This blade swings 98 degrees about a vertical pivot on a harvester head, and shears branches as the stem is driven down on to its upper edge. Take the pivot axis as datum, x to the right, y to the rear and z up from the blade's underside at its root. It joins a sleeve of 66 mm outside diameter on that axis, and a radial plate 25 mm thick and 85 mm high that points 35 degrees forward of x and ends 70 mm out. With the knife open, a 550 mm stem has its middle at x -300, y -285, and the blade must reach well beyond that middle. The opposite knife passes 119 mm above the datum. When shut, the last 25 mm of the blade cross a plate edge 25 mm up. A branch may strike anywhere with 36.5 kN downward. Seventy a year, for mud and frost.

A thin edge on a thick, curved and tapering back cannot be bent from plate, and milling it from solid would turn most of the steel into chips. At 70 a year a sand-casting pattern is worth its cost. 42CrMo4 lets the edge be induction-hardened while the root stays soft enough to weld with preheat.

The back is a rib 66 mm wide and 68 mm high at the root. A blow at the tip, 479 mm away, gives 36.5 × 0.479 = 17.5 kN m there, partly bending and partly twist. I estimate 480 MPa, which is to be tested. The moment falls toward the tip, so the rib narrows to 24 mm. Its underside rises 32 mm on the way and clears the plate edge.

The cutting edge stays level at 84 mm, so it is ground in one plane and passes under the opposite knife. The rib runs on beside the plate to the sleeve, which lengthens the weld. Faces have 2 degrees of draft from a parting 40 mm up, and the two ends have 1.2.

The model, in CadQuery:

```python
"""Lower right blade."""

import math
import cadquery as cq

HEAVY_T = 25
SEAM = 0.1  # root gap of a weld along a curve
KNIFE_PIVOT = dict(pin=40, seat=48, tube_bore=44, outer=66, length=253, bush_length=45)
LOWER_HEADING = -35
LOWER_HEEL = 70
LOWER_BLADE = {1: [(87, -159, -63, 0, 84, 58, 64), (137, -263, -68, 4, 84, 56, 64), (161, -355, -85, 12, 84, 56, 64),
                   (153, -440, -104, 22, 84, 48, 64), (138, -486, -111, 28, 84, 36, 62), (121, -524, -116, 32, 84, 24, 60)],
               -1: [(92, -157, -66, 0, 88, 58, 66), (135, -245, -66, 2, 88, 58, 64), (160, -320, -78, 6, 88, 58, 62),
                    (165, -385, -97, 10, 88, 52, 62), (153, -437, -113, 14, 88, 40, 62), (128, -483, -122, 18, 88, 26, 62)]}
LOWER_HEEL_RIB, HEEL_HONE = (66, 68), 1  # wide, high; the hone runs out toward the weld
LOWER_ROOT = [(72, 50), (110, 30)]
BLADE_PARTING, BLADE_T, EDGE_LAND, BEVEL = 40, 16, 3, 30  # as cast
HONE = 6  # height of the 45 degree bevel that is ground on the level edge
DRAFT, END_DRAFT = 2, 1.2


def polar(radius, angle, centre=(0, 0)):
    return centre[0] + radius * math.cos(math.radians(angle)), centre[1] + radius * math.sin(math.radians(angle))


def rounded_path(corners):
    """Lines through the corners, with a tangent arc at each that has a radius."""
    points, ends, edges = [cq.Vector(c[0], c[1], 0) for c in corners], [], []
    for k, (corner, point) in enumerate(zip(corners, points)):
        if len(corner) < 3:
            ends.append((point, point))
            continue
        back, on = (points[k - 1] - point).normalized(), (points[(k + 1) % len(points)] - point).normalized()
        half = back.getAngle(on) / 2
        reach, rise = corner[2] / math.tan(half), corner[2] / math.sin(half) - corner[2]
        ends.append((point + back * reach, point + on * reach))
        edges.append(cq.Edge.makeThreePointArc(ends[-1][0], point + (back + on).normalized() * rise, ends[-1][1]))
    for k in range(len(points)):
        if (ends[k][0] - ends[k - 1][1]).dot(points[k] - points[k - 1]) <= 0:
            raise ValueError(f"the radii at {corners[k - 1]} and {corners[k]} overlap")
        edges.append(cq.Edge.makeLine(ends[k - 1][1], ends[k][0]))
    return cq.Wire.assembleEdges(edges)


def upright_plane(origin, across):
    """A plane with x along a level direction and y up."""
    x_dir = cq.Vector(across[0], across[1], 0)
    return cq.Plane(origin=origin, xDir=x_dir, normal=x_dir.cross(cq.Vector(0, 0, 1)))


def blade_sections(stations, parting, side, ground):
    """L sections of a cast knife: a blade with a bevelled edge on top, and a rib on its back, drafted from the parting."""
    lean, sections = math.tan(math.radians(DRAFT)), []
    for x, y, heading, bottom, edge, width, rib, *run_out in stations:
        below, above, hone = lean * (parting - bottom), lean * (edge - parting), min([HONE, *run_out])
        heel = min((BLADE_T - EDGE_LAND - above) / math.tan(math.radians(BEVEL)), edge - rib - 8)
        back = above + EDGE_LAND + heel * math.tan(math.radians(BEVEL))
        root = back + lean * (edge - heel - rib)
        ledge, shoulder = width - root, above + EDGE_LAND + hone * math.tan(math.radians(BEVEL))
        tip = [(shoulder, edge - hone), (shoulder - hone, edge)] if ground else [(above + EDGE_LAND, edge)]
        corners = [(0, parting), (below, bottom, 3), (width - below, bottom, min(0.35 * width, 0.8 * (parting - bottom))), (width, parting),
                   (width - lean * (rib - parting), rib, min(0.45 * ledge, 0.8 * (rib - parting))), (root, rib, min(0.35 * ledge, 6)),
                   (back, edge - heel), *tip, (above, edge)]
        plane = upright_plane((side * x, y, 0), hand(side, polar(1, heading + 90)))
        sections.append(rounded_path(corners).moved(cq.Location(plane)))
    return sections


def blade_root(heading, corners, side=1):
    """The plan of the rib's end that is welded to the web's outer face and to the sleeve."""
    r, face = KNIFE_PIVOT["outer"] / 2 + SEAM, HEAVY_T / 2 + SEAM / 2
    plan = [(r * math.sqrt(2) - face, face), (r * (math.sqrt(2) - 1), r), *corners, (corners[-1][0], face)]
    return [hand(side, polar(off, heading + 90, polar(along, heading))) for along, off in plan][::-side]


def hand(side, point):
    return side * point[0], point[1]


def lower_blade_stations(side):
    """The blade starts on the end of its web, flush with the web's inner face."""
    x, y = polar(HEAVY_T / 2, LOWER_HEADING - 90, polar(LOWER_HEEL, LOWER_HEADING))
    return [(x, y, LOWER_HEADING, *LOWER_BLADE[side][0][3:5], *LOWER_HEEL_RIB, HEEL_HONE), *LOWER_BLADE[side]]


stations = lower_blade_stations(1)
parting = BLADE_PARTING
side = 1
ground = True
root = blade_root(LOWER_HEADING, LOWER_ROOT)

rake = 120 * math.tan(math.radians(END_DRAFT))
part = cq.Workplane(obj=cq.Solid.makeLoft(blade_sections(stations, parting, side, ground)))
for (x, y, heading, *_), turn in ((stations[0], 180), (stations[-1], 0)):
    end = upright_plane((side * x, y, parting), hand(side, polar(1, heading + turn)))
    part = part.cut(
        cq.Workplane(end)
        .polyline([(-0.02, 0), (-rake, -120), (5, -120), (5, 120), (-rake, 120)])
        .close()
        .extrude(90, both=True)
    )

plan = cq.Wire.makePolygon([cq.Vector(x, y, parting) for x, y in root], close=True)
for z in (4, stations[0][6] - 4):
    inset = abs(z - parting) * math.tan(math.radians(DRAFT))
    drafted = plan.offset2D(-inset, "intersection")[0].moved(cq.Location(cq.Vector(0, 0, z - parting)))
    part = part.union(cq.Workplane(obj=cq.Solid.makeLoft([plan, drafted], True)))

result = part
```
